This is the outer half of a toy-sized gearbox, 10,000 a year. Measure outward from the gearbox's inner face, and sideways and up from midway between its two axles. The cover meets the other half at 6 mm, on an outline 87 mm long that runs from 3.7 mm below the axles to 22.5 mm above. It carries two 3 mm axles at x = ±32 and the ends of five 2 mm pins, which reach out to 13 mm: at x = 0 and ±11.25, y = 11.25, and at x = ±22.9, y = 7.4. The gears need a flat stop at 10.5 mm. Those on the axles are 17.7 mm across, and lie between 6.7 and 10 mm. M3 screws pass at (±25, 15.5), and 2.2 mm screws at (±37.8, 12) close the box. They bite in bosses of the other half, which reach past the seam to 7.1 mm. Wheel hubs begin at 15 mm. A pin's end and an axle each bear on it with up to 15 N.

The flat stop at 10.5 mm and a 1.5 mm wall put the outer face at 12 mm. That wall is too thin to seat a pin, so each pin and axle gets a boss standing out to 14.5 mm, half a millimetre short of the wheel hubs.

The pin seats are blind, 2.04 mm wide, and 2.5 mm of the pin sits in them. 15 N on that is about 3 MPa. Their closed ends keep the pins in. The axle bores go right through, 3.1 mm wide and 4 mm long, and 15 N presses them with 1.25 MPa. ABS does for both, with grease.

The axle gears reach 8.8 mm down, but the outline ends at 3.7 mm. I cut a round window in the lower wall for each, and the teeth stand out through it. It leaves the gears open to dust.

The shell is moulded, parted at the seam. The windows taper by 3 degrees, so that the core shapes them as it draws, with no slide.

The part in CadQuery (millimetres):

```python
"""Gear cover. The outer half. It seats the outer ends of the five pins; the axle gears stand out of its lower wall."""

import cadquery as cq
from math import acos, atan2, cos, degrees, hypot, radians, sin, tan

PITCH = 10
HOLE = 3.4  # clearance for M3
DRAFT, BLOCK_DRAFT = 1, 0.6
FLANGE_HOLE_DROP = 12
WHEELBASE = 64
AXLE_DROP = 47.5
AXLE_D = 3
JOURNAL_PLAY, SEAT_PLAY = 0.1, 0.04  # gears and axles in their bearings, pins in their seats: a mesh opens by 0.14 at most
LEAD_IN = 0.3
CASE_OUTLINE = [(22, 22.5), (43.5, 17.5), (43.5, 1.5), (36, -3.7), (29, -3.7), (15, 0)]  # one half, from the top down
CASE_T, CASE_CORNER, CASE_EDGE = 12, 3, 0.8
WALL, FLOOR, ROOT_R = 1.5, 1.5, 0.5
MOUNT_X, MOUNT_D = 25, 6
CASE_SCREW_AT = (37.8, 12)
TAP_BOSS_D = 5
TAP_CLEAR = 2.4
TAP_DEPTH = 5.6
AXLE_BOSS_D = 6
BOSS_OUT = 2.5
PIN_D = 2
PIN_BOSS_D = 4.4
PIN_END = 13
PIN_PLAY = 0.4
MODULE = 0.5
Z_PINION, Z_LARGE, Z_SMALL = 9, 36, 13
Z_AXLE = 34
MOUNT_Y = AXLE_DROP - FLANGE_HOLE_DROP - 2 * PITCH
TRAIN_Y = CASE_OUTLINE[0][1] / 2
SEAM = CASE_T / 2
TAP_TOP = FLOOR + TAP_DEPTH


def polar(r, angle):
    return r * cos(radians(angle)), r * sin(radians(angle))


def centre_distance(z1, z2):
    return MODULE * (z1 + z2) / 2


def small_idler_place():
    """Where the small idler meshes with both the large idler and the axle gear, above the line between them."""
    a, b = centre_distance(Z_LARGE, Z_SMALL), centre_distance(Z_SMALL, Z_AXLE)
    dx, dy = WHEELBASE / 2 - IDLER_X, -TRAIN_Y
    c = hypot(dx, dy)
    x, y = polar(a, degrees(atan2(dy, dx) + acos((a * a + c * c - b * b) / (2 * a * c))))
    return IDLER_X + x, TRAIN_Y + y


def pair(x, y):
    return [(-x, y), (x, y)]


IDLER_X = centre_distance(Z_PINION, Z_LARGE)
LARGE_PINS, SMALL_PINS, CENTRE_PIN = pair(IDLER_X, TRAIN_Y), pair(*small_idler_place()), (0, TRAIN_Y)
AXLES, MOUNTS, CASE_SCREWS = pair(WHEELBASE / 2, 0), pair(MOUNT_X, MOUNT_Y), pair(*CASE_SCREW_AT)


def round_features(places, d, start, length, taper=0):
    """Bosses or holes of diameter d from the plane z = start."""
    return (
        cq.Workplane("XY", origin=(0, 0, start))
        .pushPoints(places)
        .circle(d / 2)
        .extrude(length, taper=taper)
    )


def bores(places, d, mouth, depth, draft=0):
    """Holes with a lead-in at z = mouth, of diameter d at their far end."""
    widest = d + 2 * depth * tan(radians(draft))
    lead_in = round_features(places, widest + 2 * LEAD_IN, mouth, LEAD_IN + 0.1, 45)
    return round_features(places, widest, mouth, depth, draft).union(lead_in)


def cored_holes(places, d, bottom, waist, top):
    """Through holes that widen both ways from z = waist, where the two core pins meet."""
    lower, upper = (round_features(places, d, waist, end - waist, -BLOCK_DRAFT) for end in (bottom, top))
    return lower.union(upper)


def case_outline(inset=0):
    """The gearbox's outline at its seam."""
    points = [*reversed(CASE_OUTLINE), *[(-x, y) for x, y in CASE_OUTLINE]]
    outline = cq.Wire.makePolygon([cq.Vector(x, y, SEAM) for x, y in points], close=True)
    outline = outline.fillet2D(CASE_CORNER, outline.Vertices())
    if inset:
        outline = outline.offset2D(-inset, "arc")[0]
    return cq.Workplane("XY").newObject([outline]).toPending()


def gear_windows():
    """Openings in the cover's lower wall for the teeth of the axle gears."""
    return round_features(AXLES, MODULE * (Z_AXLE + 4), SEAM, CASE_T - FLOOR - SEAM, 3 * DRAFT)


ceiling, pins = CASE_T - FLOOR, [CENTRE_PIN, *LARGE_PINS, *SMALL_PINS]
cavity = case_outline(WALL).extrude(ceiling - SEAM, taper=DRAFT).faces(">Z").edges().fillet(ROOT_R)
cover = (
    case_outline()
    .extrude(CASE_T - SEAM, taper=DRAFT)
    .faces(">Z")
    .edges()
    .fillet(CASE_EDGE)
    .cut(cavity)
    .cut(gear_windows())
    .union(round_features(MOUNTS, MOUNT_D, ceiling, SEAM - ceiling, DRAFT))
    .union(round_features(CASE_SCREWS, TAP_BOSS_D, ceiling, TAP_TOP - ceiling, DRAFT))
    .union(round_features(pins, PIN_BOSS_D, CASE_T, BOSS_OUT, DRAFT))
    .union(round_features(AXLES, AXLE_BOSS_D, CASE_T, BOSS_OUT, DRAFT))
    .cut(bores(pins, PIN_D + SEAT_PLAY, ceiling, PIN_END + PIN_PLAY - ceiling, BLOCK_DRAFT))
    .cut(bores(AXLES, AXLE_D + JOURNAL_PLAY, ceiling, FLOOR + BOSS_OUT))
    .cut(cored_holes(MOUNTS, HOLE, SEAM, CASE_T - FLOOR / 2, CASE_T))
    .cut(cored_holes(CASE_SCREWS, TAP_CLEAR, TAP_TOP, CASE_T - FLOOR / 2, CASE_T))
)

result = cover
```
